This is the front end of a 400 W servo motor: it mounts the motor on a machine with a 50 h7 pilot, 3 mm high, and four M5 screws on a 70 mm circle within a 60 mm square, and it passes on heat. Measured back from the mounting face, it holds a 35 × 11 mm bearing from 0.1 mm, which must slide against a 1.7 mm wave washer and carries 379 N sideways, while a 15 mm shaft runs out through the pilot. The motor's body meets it at 8.8 mm with a 39 mm locating bore and a 54.6 mm round nose that reaches forward to 7.1 mm; four M3 screws, at 16 and 26.3 mm from the centre lines, end 2.8 mm from the face, and a 2.1 mm earth pin, 30.3 mm from the axis and 30 degrees off centre, ends at 5 mm; 60,000 a year.

At 60,000 a year a die pays, and A380 carries heat well, so the flange is die cast, with 1.5 degrees of draft outside and 4 in the corner recesses. Pilot, bearing seat and joint are then turned.

The bearing seat runs forward into the pilot, to 1.6 mm ahead of the mounting face. That makes room for the wave washer and keeps the bearing close to the load. The bore is 35.02 mm, so the ring can slide. A 16 mm passage clears the shaft by 0.5 mm all round.

The plate is 7 mm thick under the M5 heads and 8.8 mm where the body bears, which gives the M3 screws 6 mm of thread. A 38.97 mm spigot centres the body, and a 55 mm well round it takes the nose, so that heat crosses there too. The earth pin's hole is 2.09 mm, a light press fit that also sets the body's angle.

The model, in build123d:

```python
"""Flange."""

import math
from build123d import *

FRAME = 60
FLANGE_T = 7
BODY_Z = 8.8
BRACKET_Z = 69.8
FLAT_W = 39  # a side of the body, between two corner recesses
RECESS_R = 5.3
DRAFT = 0.5
CAST_DRAFT = 1.5
CORE_DRAFT = 4
LEAD_IN = 0.4
SCREW_OUT, SCREW_ASIDE = 26.3, 16  # each side has one M3 tie screw, this far out from the axis and this far to one side
FLANGE_R, FLANGE_BLEND, FLANGE_CHAMFER = 3.5, 0.5, 0.3
PILOT_D, PILOT_H, PILOT_CHAMFER = 50, 3, 0.6
MOUNT_CIRCLE, MOUNT_D = 70, 5.8
PASSAGE_D = 16
SPIGOT_D, SPIGOT_PLAY = 39, 0.03
WELL_D, WELL_Z = 55, 7  # round the spigot; the front of the winding lies in it and gives its heat to the flange
SEAT_FLOOR_Z = -1.6
FLOAT_PLAY = 0.02  # the front bearing slides in its seat, G7
FRONT_BEARING = (15, 35, 11, 21.4)
EARTH_ANGLE = 120
EARTH_AT = 30.3
EARTH_D = 2.1
EARTH_TIGHT = 0.01
EARTH_HOLE_DEEP = 4.8
TIE_SCREW = (3, 73, 5.5, 2)
FLIP = Rot(180, 0, 0)


def tan(angle):
    return math.tan(math.radians(angle))


def polar(radius, angle):
    return radius * math.cos(math.radians(angle)), radius * math.sin(math.radians(angle))


def pinwheel(x, y):
    return [(x, y), (-y, x), (-x, -y), (y, -x)]


def level(z):
    return Plane.XY.offset(z)


MOUNT_HOLES = pinwheel(*polar(MOUNT_CIRCLE / 2, 45))
TIE_SCREWS = pinwheel(SCREW_ASIDE, SCREW_OUT)
EARTH_SPOT = polar(EARTH_AT, EARTH_ANGLE)


def body_inset(z):
    """How far the body's draft has drawn its outline in at that depth."""
    return (BRACKET_Z - z) * tan(DRAFT)


def turned(points):
    """A section of radii and depths, to be revolved about z."""
    with BuildSketch(Plane.XZ) as section:
        Polygon(*points, align=None)
    return section.sketch


def bore_section(d, mouth, floor, lead=LEAD_IN):
    """A bore with a lead-in at its mouth."""
    way = math.copysign(lead, floor - mouth)
    return turned([(0, mouth), (d / 2 + lead, mouth), (d / 2, mouth + way), (d / 2, floor), (0, floor)])


def flange_plate(stock=0):
    """The square plate, and the step that carries on the body's outline."""
    with BuildPart() as plate:
        with BuildSketch():
            RectangleRounded(FRAME, FRAME, FLANGE_R)
        extrude(amount=BODY_Z + stock, taper=CAST_DRAFT)
        arm = FLAT_W / 2 - body_inset(BODY_Z)
        with BuildSketch(level(BODY_Z + stock)):
            with Locations(*pinwheel(arm + FRAME / 4, arm + FRAME / 4)):
                RectangleRounded(FRAME / 2, FRAME / 2, RECESS_R + body_inset(BODY_Z))
        extrude(amount=FLANGE_T - BODY_Z - stock, taper=CORE_DRAFT, mode=Mode.SUBTRACT)
        fillet([e for e in plate.edges().filter_by_position(Axis.Z, FLANGE_T - 0.01, FLANGE_T + 0.01) if e.is_interior], FLANGE_BLEND)
    return plate.part


spigot = (SPIGOT_D - SPIGOT_PLAY) / 2
with BuildPart() as flange:
    add(flange_plate())
    chamfer(flange.faces().sort_by(Axis.Z)[0].edges(), FLANGE_CHAMFER)
    revolve(turned([(0, -PILOT_H), (PILOT_D / 2 - PILOT_CHAMFER, -PILOT_H), (PILOT_D / 2, PILOT_CHAMFER - PILOT_H), (PILOT_D / 2, 0), (0, 0)]))
    revolve(turned([(spigot - LEAD_IN, BODY_Z), (spigot, BODY_Z - LEAD_IN), (spigot, WELL_Z), (WELL_D / 2, WELL_Z), (WELL_D / 2, BODY_Z)]), mode=Mode.SUBTRACT)
    revolve(bore_section(FRONT_BEARING[1] + FLOAT_PLAY, BODY_Z, SEAT_FLOOR_Z), mode=Mode.SUBTRACT)
    revolve(bore_section(PASSAGE_D, -PILOT_H, 0), mode=Mode.SUBTRACT)
    for spots, d in ((MOUNT_HOLES, MOUNT_D), (TIE_SCREWS, TIE_SCREW[0])):  # the second are M3
        with Locations(*[Pos(x, y) * FLIP for x, y in spots]):
            CounterSinkHole(d / 2, d / 2 + FLANGE_CHAMFER, FRAME, 90)
    with Locations((*EARTH_SPOT, BODY_Z)):
        CounterSinkHole((EARTH_D - EARTH_TIGHT) / 2, EARTH_D / 2 + LEAD_IN, EARTH_HOLE_DEEP, 90)  # the earth pin also clocks the body

result = flange.part
```
